The last metre of a basket boom takes the levelling cylinder, a valve bank and a hose entry. We want one reinforcing piece that serves on its top and its bottom.

Zero is the basket's pivot; minus is back toward the machine. The boom is a box 120 mm wide that ends at +80. Side plates, 10 mm thick, double its webs, so it is 140 mm wide there.

On the bottom, two lugs have their roots from −838 to −722 and take 165 kN from the levelling cylinder, 95 mm below. On top sits a 24 kg valve bank. Its feet are 8 mm thick, with one M10 × 16 bolt each at −520 and −140, on the centreline. A hose 16 mm across passes into the box at −636, through a 26 mm hole that the box already has. Twelve a year, under dripping water.

The lugs and the valve bank fix where the plate must be. It starts at −850, so that the lugs' roots, which end at −838, stand wholly on it. It stops at +60, 20 mm short of the boom's end. That makes a strip 910 mm long.

It is 140 mm wide and covers the edges of the side plates. Welded to them, it makes a second box round the first, so the levelling cylinder's force spreads into the webs and not only into the flange.

The plate is 10 mm S355, laser-cut. The valve bank's bolts reach 16 − 8 = 8 mm below its feet, so they hold in M10 threads in this plate and end within it. The threads are cut at the bench, before the plate goes onto the boom: there the flange closes the holes from behind, and a tap can no longer run through.

A 26 mm hole at −636 lines up with the one in the box. On the bottom the holes stay unused, which costs less than a second drawing.

The model, in CadQuery:

```python
"""Boom head cap."""

import cadquery as cq

INNER_WIDTH = 120
COLLAR_WALL = 10
SLEEVE_LENGTH = 930
BEYOND_PIVOT = 80
HEAD_VALVE_X = -330
HEAD_PORT_X = -636

HEAD_SPAN = (BEYOND_PIVOT - SLEEVE_LENGTH, BEYOND_PIVOT - 20)
HEAD_PORT = 26
HEAD_VALVE_FEET = [(-190, 0), (190, 0)]

result = (
    cq.Workplane("XY")
    .box(HEAD_SPAN[1] - HEAD_SPAN[0], INNER_WIDTH + 2 * COLLAR_WALL, COLLAR_WALL)
    .translate((sum(HEAD_SPAN) / 2, 0, 0))
    .faces(">Z")
    .workplane(origin=(0, 0, 0))
    .pushPoints([(HEAD_VALVE_X + x, y) for x, y in HEAD_VALVE_FEET])
    .hole(10)
    .faces(">Z")
    .workplane(origin=(0, 0, 0))
    .pushPoints([(HEAD_PORT_X, 0)])
    .hole(HEAD_PORT)
)
```
